Evacuated blood tubes are pushed onto a second cannula, which pierces their stoppers. It sits in a plastic adapter; take the ledge under its rear end as datum.

- Seat in the adapter: from the ledge to 5.5 mm, for 0.9 mm tube (20G, ISO 9626), fixed with epoxy. The blood reaches it through a hole of 0.6 mm.
- Rubber sleeve: closed over the point. The inside of its tip lies at 21 mm and must not be touched at rest.
- Tube: when home, its septum reaches from 10.5 to 13.5 mm. The whole opening must then be well inside the tube.

Piercing takes about 8 N along the axis, and several tubes follow one another. Upstream is a patient needle of 0.4 mm bore, 28.7 mm long, which should stay the main restriction. Blood contact, single use, one per set, 20 million sets a year.

The sleeve and the septum leave a window for the point: short of 21 mm, yet well past 13.5. I make the cannula 20.5 long, 0.5 short of the sleeve's tip.

One 22° bevel is 0.9 / tan 22° = 2.2 mm long, so the opening starts 4.8 mm beyond the septum. A slimmer bevel would lengthen the opening and bring it nearer the septum. Rubber needs no lancet point, and one flat is one grinding step.

The wall of 0.15 leaves a 0.6 bore that matches the hole in the ledge. Length over bore to the fourth power is 158, against 1,121 for the patient needle, so it adds 14%.

As a column 15 mm long, fixed at one end, it buckles at about 55 N, far above 8 N. The material is stainless 304 tube, cut square at the rear and ground at the point.

CAD program (OpenSCAD, mm):

```openscad
// Rear needle, along x with its point forward. The ledge, the brief's datum, lies at x = -3.5: add 3.5 to x for the brief's places.

$fn = 96;

BOSS_L = 4.5;
THREAD_PITCH = 1.5;
THREAD_STARTS = 2;
THREAD_TURNS = 1.5;
THREAD_LEAD = THREAD_PITCH * THREAD_STARTS;
SEAT_L = 5.5;
STUB_L = 2;
STUB_Z = THREAD_LEAD * THREAD_TURNS - BOSS_L;
STUB_END = STUB_Z + STUB_L;
SEAT_Z = STUB_END - SEAT_L;
// 20G, ISO 9626
REAR_D = 0.9;
REAR_WALL = 0.15;
REAR_POINT = 17;
REAR_BEVEL = 22;

eps = 0.01;

// All that lies above a flat on a cannula along x, whose point lies at the bottom of its wall.
module ground_face(point, d, angle) {
    size = 2 * d / sin(angle);
    translate([point, 0, -d / 2])
        rotate([0, angle, 0])
            translate([-size, -size / 2, 0])
                cube([2 * size, size, size]);
}

module tube(d, wall, back, point, angle) {
    difference() {
        translate([back, 0, 0])
            rotate([90, 0, 90])
                linear_extrude(height = point - back + eps)
                    difference() {
                        circle(d = d);
                        circle(r = d / 2 - wall);
                    }
        ground_face(point, d, angle);
    }
}

tube(REAR_D, REAR_WALL, SEAT_Z, REAR_POINT, REAR_BEVEL);
```
